- A fixing point under a small robot car's chassis, where schools attach accessories with M3 screws from below.
- Datum: the hole's axis at the chassis underside.
- The chassis is a circuit board, 1.6 mm thick, with a 4.3 mm hole at each point. Its top face must stay free of anything that stands proud.
- The floor is 14.2 mm below.
- Load: 20 N pulling straight down, away from the board.
- It must go on in the same automatic run that places and solders the electronic parts.
- Indoor use; screws go in and out many times.
- 300,000 a year.

Since the part has to go through the soldering run, I choose a solder nut in tinned brass, which wets well and takes repeated screwing. It is a turned stock type, so I buy it. Its bore is open right through, and the placing machine's suction nozzle can't pick up a bare nut. So I order it with a 5 mm polyimide pick-up film stuck over the body's free end, which is flat to 5.2 mm inside its chamfer. The film covers the 3 mm bore and stands the soldering heat; it is peeled off after soldering, before the first screw goes in.

A 4.2 mm spigot centres it in the 4.3 mm hole. The spigot is 1.6 mm long and ends flush with the top of the board. The 5.6 mm body lies on the underside and leaves a solder ring of π/4 x (5.6² − 4.3²) = 10.1 mm². The 20 N pull is then 2 MPa in the solder; the copper pad's hold is still to be tested.

The body is 2.5 mm high. With the spigot that gives 4.1 mm of M3 thread, eight turns, and leaves most of the ground clearance. Both ends have 0.2 mm chamfers.

CAD program (CadQuery, mm):

```python
"""Insert, drawn upside down: z = 0 is the chassis underside, and +z points to the floor."""

import cadquery as cq

BOARD_T = 1.6
NUT_D = 5.6
NUT_SPIGOT_D = 4.2
INSERT_H = 2.5
height = INSERT_H

nut = (
    cq.Workplane("XY")
    .circle(NUT_D / 2)
    .extrude(height)
    .faces("<Z")
    .workplane()
    .circle(NUT_SPIGOT_D / 2)
    .extrude(BOARD_T)
    .faces("<Z or >Z")
    .edges()
    .chamfer(0.2)
    .faces(">Z")
    .workplane()
    .hole(2 * 1.5)
)

# bought with a 5 mm pick-up film over the free end; the film is peeled off after soldering, so it isn't drawn
result = nut
```
